- Purpose: a decorative brace on the left flank of a toy spider's abdomen, bridging a raised turret and the shoulder below it.
- Datum: x outward from the toy's mid-plane, y rearward, z up, in mm. The brace is centred on y 60.
- Section of the ABS shell there, x/z: flat top at z 91 out to x 46.6; slope to 49.8/85.5; steep wall down to 50.2/77.9; shoulder falling to its edge at 54.2/75.6.
- The shell has a hole in the shoulder at the wall's foot: x 50.3 to 52.15, y 58.65 to 61.35, open to the hollow inside.
- A round cap on the turret's top reaches out to x 45.4.
- No working load, but children will handle it, and the toy's test pulls with 70 N on whatever stands out. Indoors; the toy sprays water mist and is filled through its back, so the brace gets damp.
- It must go on from above, without a jig.
- Quantity: 100,000 a year.

With no working load, the strut has to look like a brace, land in the right place and stay on when a child pulls it. It is moulded in ABS, like the shell, so one glue suits both.

The body is a 4.4 mm thick profile. Its inner side is cut to the turret and shoulder with a 0.05 mm glue gap, so it seats on slope, wall and shoulder together. It rises 2 mm above the turret's top and laps over the shoulder's edge, which makes it read as a clamp.

A tab 2.6 mm wide drops into the shoulder's hole with 0.05 mm at each side. It fixes the position along the flank, so the assembler only presses the strut down.

The tab has no catch, so the glue alone must hold the 70 N. A pull outward at the top acts 10.5 mm above the middle of a seat 17 mm high and 4.4 mm wide: 70 × 10.5 / (4.4 × 17² / 6) = 3.5 MPa from the lever and 70 / (4.4 × 17) = 0.9 MPa from the pull itself, 4.4 MPa in all. A pull along the flank is worse, as it tips the strut across the seat's narrow width: 4 mm out from the wall it makes 70 × 4 / (17 × 4.4² / 6) = 5.1 MPa. A bodied ABS cement bears over 5 MPa once dry and stands the damp, but that leaves nothing in hand. So the strut as drawn is too thin: its thickness, STRUT_T, must grow from 4.4 to 6 mm, which brings the two pulls down to 3.2 and 2.7 MPa. The tab and its hole stay as they are, and the cement must wet the whole seat.

Both faces narrow away from the middle plane and end in a small bevel. The mould parts on that plane and opens straight, with the tab formed in the same two halves.

The model, in CadQuery:

```python
"""Left strut."""

import math
import cadquery as cq

GLUE = 0.05
SEAM_Z = 35.0
POD = [(180, 1.5, (20, 0, SEAM_Z)), (-82, 1.5, (38, 15.5, SEAM_Z)), (-42, 1.5, (48, 17, SEAM_Z)), (0, 1.5, (55.3, 0, SEAM_Z)), (48, 2, (55.3, 81, SEAM_Z)), (90, 4, (0, 103, SEAM_Z)),
       (-84, 36, (38, 16.3, 63)), (-36, 27, (47.5, 18.2, 63)), (0, 61, (40, 0, 83.5)), (0, 90, (0, 0, 85)), (75, 44, (54, 69, 74))]
TURRET_Z = 91.0
TURRET = [(180, 1.5, (24, 0, SEAM_Z)), (-90, 12, (0, 45, 83)), (0, 90, (0, 0, TURRET_Z)), (0, 3, (50.3, 0, 76)), (0, 30, (46.6, 0, TURRET_Z)), (-40, 14, (49, 46, 83)), (90, 42, (0, 69, TURRET_Z)), (90, 2, (0, 82, SEAM_Z)), (-90, 1.5, (0, 39, SEAM_Z))]
STRUT_TAB = (49, 52.1, 1.3, 73.6)
STRUT_Y, STRUT_T = 60.0, 4.4
STRUT = [(45.6, 90), (46.4, 93), (48.5, 92.6), (54, 85), (54, 81.5), (53, 81), (55.6, 80.5), (55.9, 74), (48, 74), (48, 84)]
FRONT = cq.Plane.named("XZ")


def polar(r, angle, centre=(0, 0)):
    return centre[0] + r * math.cos(math.radians(angle)), centre[1] + r * math.sin(math.radians(angle))


def contour(outline, z=0.0, inset=0.0):
    """The closed wire of an outline at height z, moved inward by inset."""
    points = [cq.Vector(x, y, 0) for x, y in outline]
    chords = [q - p for p, q in zip(points, points[1:] + points[:1])]
    hand = math.copysign(1, sum(p.cross(chord).z for p, chord in zip(points, chords)))
    sides = [cq.Vector(0, 0, hand).cross(chord.normalized()) for chord in chords]
    moved = []
    for k, p in enumerate(points):
        m, n = sides[k - 1], sides[k]
        q = p + (m + n) * (inset / (1 + m.dot(n)))
        moved.append(FRONT.toWorldCoords((q.x, q.y, z)))
    return cq.Wire.makePolygon(moved, close=True)


def pad(outline, levels):
    """An outline lofted through levels (height, inset): draft, chamfers and steps."""
    return cq.Workplane(obj=cq.Solid.makeLoft([contour(outline, z, inset) for z, inset in levels], True))


def oblong(x0, x1, y0, y1):
    return [(x0, y0), (x1, y0), (x1, y1), (x0, y1)]


def faceted(facets, grow=0.0, foot=20.0):
    """The convex body inside its facets, standing on z = foot."""
    body = cq.Workplane("XY", origin=(0, 0, foot)).box(150, 150, 100, centered=False)
    for az, el, p in facets:
        normal = cq.Vector(*polar(math.cos(math.radians(el)), az), math.sin(math.radians(el)))
        flat = cq.Plane(origin=cq.Vector(*p) + normal * grow, normal=normal)
        body = body.cut(cq.Workplane(flat).rect(800, 800).extrude(400))
    return body


def make_left_strut():
    turret = faceted(TURRET, GLUE)
    strut = pad(STRUT, [(-STRUT_Y - STRUT_T / 2, 0.35), (-STRUT_Y - STRUT_T / 4, 0.03), (-STRUT_Y, 0), (-STRUT_Y + STRUT_T / 4, 0.03), (-STRUT_Y + STRUT_T / 2, 0.35)])
    strut = strut.cut(faceted(POD, GLUE).union(turret))
    x0, x1, half, foot = STRUT_TAB  # a tab drops into the shoulder
    tab = pad(oblong(x0, x1, foot, 80), [(-STRUT_Y - half, 0.04), (-STRUT_Y, 0), (-STRUT_Y + half, 0.04)])
    return strut.union(tab.cut(turret))


result = make_left_strut()
```
